- Floor of a warehouse cart. Carries about 20 kg of battery and electronics, and aligns two rocker pivots. The payload bypasses it. 200 a year, indoors.
- Datum: cart's middle, x right, y ahead; underside 40 mm above the floor.
- Surrounding cover, inside: 597 × 837, end radius 438.5, corners 58.5.
- Drive wheels 150 × 40 at (±250, 0), axle 35 above the underside, moving ±13. Gearboxes Ø80, x 120 to 188. Hangers, x 188 to 226, dip in back to y −95.
- Casters swivel at (±175, ±275), sweeping radius 64; the rear pair also rocks 5.5°.
- Pivot blocks: 6 mm pins at (±255, −108), round, and (±255, −182), diamond; M6 at x ±237 and ±273, y −104 and −186. Each twists with 70 Nm; the deck frame, screwed to their tops, holds them upright.
- Stiffening ribs on top, x ±68 and y ±115, M6 from below.
- Front caster pockets: M6, 174 × 40 about the swivels.
- Cover: eight M4, 24.5 inside its outer face.
- Two stop posts for the rockers: M8 from below at (±207, −195). Charging port: M6 from below at (±50, −402).
- Bumper: M5 from below at (±284, 225), (±268, 225), (±144, 378) and (±139, 363).
- Switch bracket: M5 at (−259, 142) and (−259, 198). Inertial unit: M4 at (±26, 0). Converter: M4 at (136, 170) and (254, 170).

The plate carries little but must hold two pivots in line, so accuracy matters more than strength. The blocks' twist goes up into the deck frame; this plate alone would bend by over 1.5° under it. I take 6 mm 5052-H32, laser-cut. The holes are then drilled, tapped and reamed in one jig, which sets both pivot blocks together.

The outline is 594 × 834, leaving 1.5 mm to the cover all round. The wheel openings start at x 180 and run to y ±78. Narrower ones for the gearboxes start at x 112, 8 mm clear of them. A notch back to y −108 lets each hanger dip.

The front caster holes have a radius of 66. The rear ones have 70, because those casters also rock.

Between the gearbox openings a neck 224 mm wide remains; the ribs stiffen it. Pin holes are 6.02, a sliding fit. The block screws thread straight into the plate, with 6 mm of engagement, so no loose nuts are needed underneath.

The part in build123d (millimetres):

```python
"""Base plate; z = 0 is its underside."""

from math import asin, atan2, cos, degrees, hypot, radians, sin, sqrt
from build123d import *

WIDTH, LENGTH = 600, 840
END_R, CORNER_R = 440, 60
ROLL_FLAT = 12  # the rolls that bend the cover need a flat between two radii, and the plate follows it
END_ANGLE = degrees(asin((WIDTH / 2 - CORNER_R) / hypot(END_R - CORNER_R, ROLL_FLAT)) - atan2(ROLL_FLAT, END_R - CORNER_R))
END_CENTRE = LENGTH / 2 - END_R
CORNER_X = WIDTH / 2 - CORNER_R
CORNER_Y = END_CENTRE + (END_R - CORNER_R) * cos(radians(END_ANGLE)) - ROLL_FLAT * sin(radians(END_ANGLE))
SKIRT_T = 1.5
TAB_HOLE = 23
SWITCH_Y = 170
SWITCH_SCREWS = (56, 41)
BUMPER_END = 200
BUMPER_GAP = 13
ARM_W = 50
ARM_HOLES = (16, 32)
BASE_T, BASE_INSET = 6, 3
CROSS_RIB_Y = 115
LONG_RIB_X = 68
LONG_RIB_SCREWS, CROSS_RIB_SCREWS = (-300, -200, 0, 200, 300), (-150, -35, 35, 150)
WHEEL_NOTCH, GEARBOX_NOTCH = (180, 156), (112, 110)  # inner x and length
HANGER_NOTCH, HANGER_NOTCH_R = 108, 3  # how far behind the axle the hanger may dip into the plate
CASTER_X = 175
CASTER_Y = 275
SWIVEL_R = 66
ROCKING_R = 70
POCKET_HOLES = (174, 40)
RAIL_X = 255
PIVOT_Y = -135
HANGER_X = 226
HANGER_T = 38
ROCKER_X = HANGER_X - HANGER_T / 2
DOWEL_FIT = (5.98, 6.02)
BUSH_FLANGE = (35, 1.5)
BLOCK_X = HANGER_X + BUSH_FLANGE[1]  # the pivot block's inboard face
BLOCK_SCREWS = (36, (31, -51))
BLOCK_DOWELS = (27, -47)
POST_Y = -195
CONVERTER_AT = (195, 170)
CONVERTER_EARS = 118
IMU_EARS = 52
PORT_SCREWS = (100, -402)
CLEAR = {3: 3.4, 4: 4.5, 5: 5.5, 6: 6.6, 8: 9}  # clearance holes, ISO 273
UP = (0, 0, 1)
CUT = Mode.SUBTRACT


def plan(inset):
    """The body's outline from above."""
    with BuildSketch() as outline:
        with BuildLine():
            end = CenterArc((0, END_CENTRE), END_R - inset, 90 - END_ANGLE, 2 * END_ANGLE)
            right = CenterArc((CORNER_X, CORNER_Y), CORNER_R - inset, 0, 90 - END_ANGLE)
            left = CenterArc((-CORNER_X, CORNER_Y), CORNER_R - inset, 90 + END_ANGLE, 90 - END_ANGLE)
            Line(right @ 1, end @ 0)
            Line(end @ 1, left @ 0)
            mirror(about=Plane.XZ)
            for side in (1, -1):
                Line((side * (WIDTH / 2 - inset), CORNER_Y), (side * (WIDTH / 2 - inset), -CORNER_Y))
        make_face()
    return outline.sketch


def grid(across, along, at=(0, 0)):
    """The four corners of a hole pattern."""
    return [(at[0] + i * across / 2, at[1] + j * along / 2) for i in (1, -1) for j in (1, -1)]


def pair(across, at=(0, 0)):
    return [(at[0] + i * across / 2, at[1]) for i in (1, -1)]


def on_end(x, end):
    """A place under the cover's front (1) or rear (-1) wall: x runs along the wall and y inward."""
    return Rot(0, 0, 90 - 90 * end) * Pos(0, END_CENTRE) * Rot(0, 0, -end * degrees(asin(x / END_R))) * Pos(0, END_R) * Rot(0, 0, 180)


def on_side(y, side):
    """The same under the right (1) or left (-1) wall."""
    return Pos(side * WIDTH / 2, y) * Rot(0, 0, 90 * side)


def sag(width, radius):
    """How far a flat piece stands off the middle of a hollow wall."""
    return radius - sqrt(radius ** 2 - width ** 2 / 4)


def spots(places, y=0):
    return [tuple((place * Pos(0, y)).position)[:2] for place in places]


SIDE_TABS = [on_side(y, s) * Pos(0, SKIRT_T) for s in (1, -1) for y in (-245, 105)]
END_TABS = [on_end(x, e) * Pos(0, SKIRT_T) for e, across in ((1, 400), (-1, 224)) for x, _ in pair(across)]
TABS = SIDE_TABS + END_TABS
ARMS = [on_side(BUMPER_END + ARM_W / 2, s) for s in (1, -1)] + [on_end(x, 1) * Pos(0, sag(ARM_W, END_R + BUMPER_GAP)) for x in (150, -150)]
CASTERS = grid(2 * CASTER_X, 2 * CASTER_Y)
FRONT_CASTERS, REAR_CASTERS = CASTERS[::2], CASTERS[1::2]
RIB_SCREWS = [(x, y) for x in (LONG_RIB_X, -LONG_RIB_X) for y in LONG_RIB_SCREWS] + [(x, y) for y in (CROSS_RIB_Y, -CROSS_RIB_Y) for x in CROSS_RIB_SCREWS]
PILLARS = pair(2 * ROCKER_X, (0, POST_Y))
PIVOTS = pair(2 * RAIL_X, (0, PIVOT_Y))
BLOCK_HOLES = [p for y in BLOCK_SCREWS[1] for p in pair(BLOCK_SCREWS[0], (0, y))]
BLOCK_FEET = [(x + dx, y + dy) for x, y in PIVOTS for dx, dy in BLOCK_HOLES]
BLOCK_PINS = [(x, y + dy) for x, y in PIVOTS for dy in BLOCK_DOWELS]
POCKET_SCREWS = [p for at in FRONT_CASTERS for p in grid(*POCKET_HOLES, at)]
ARM_SCREWS = [p for inset in ARM_HOLES for p in spots(ARMS, inset)]
SWITCH_WALL = on_side(SWITCH_Y, -1)
SWITCH_FEET = spots([SWITCH_WALL * Pos(*p) for p in pair(SWITCH_SCREWS[0])], SWITCH_SCREWS[1])

with BuildPart() as plate:
    extrude(plan(BASE_INSET), BASE_T, dir=UP)
    with BuildSketch() as openings:
        for inner, length in (WHEEL_NOTCH, GEARBOX_NOTCH):
            with Locations(*pair(2 * inner + WIDTH / 2)):
                RectangleRounded(WIDTH / 2, length, 10)
        with Locations(*pair(WHEEL_NOTCH[0] + BLOCK_X)):
            RectangleRounded(BLOCK_X - WHEEL_NOTCH[0], HANGER_NOTCH, HANGER_NOTCH_R, align=(Align.CENTER, Align.MAX))
        for casters, radius in ((FRONT_CASTERS, SWIVEL_R), (REAR_CASTERS, ROCKING_R)):
            with Locations(*casters):
                Circle(radius)
    extrude(amount=BASE_T, mode=CUT)
    with Locations(*RIB_SCREWS, *pair(PORT_SCREWS[0], (0, PORT_SCREWS[1]))):
        Hole(CLEAR[6] / 2)
    with Locations(*PILLARS):
        Hole(CLEAR[8] / 2)
    with Locations(*BLOCK_PINS):
        Hole(DOWEL_FIT[1] / 2)
    for thread, points in ((6, POCKET_SCREWS + BLOCK_FEET), (5, ARM_SCREWS + SWITCH_FEET),
                           (4, pair(IMU_EARS) + pair(CONVERTER_EARS, CONVERTER_AT) + spots(TABS, TAB_HOLE))):
        with Locations(*points):
            Hole(thread / 2)

result = plate.part
```
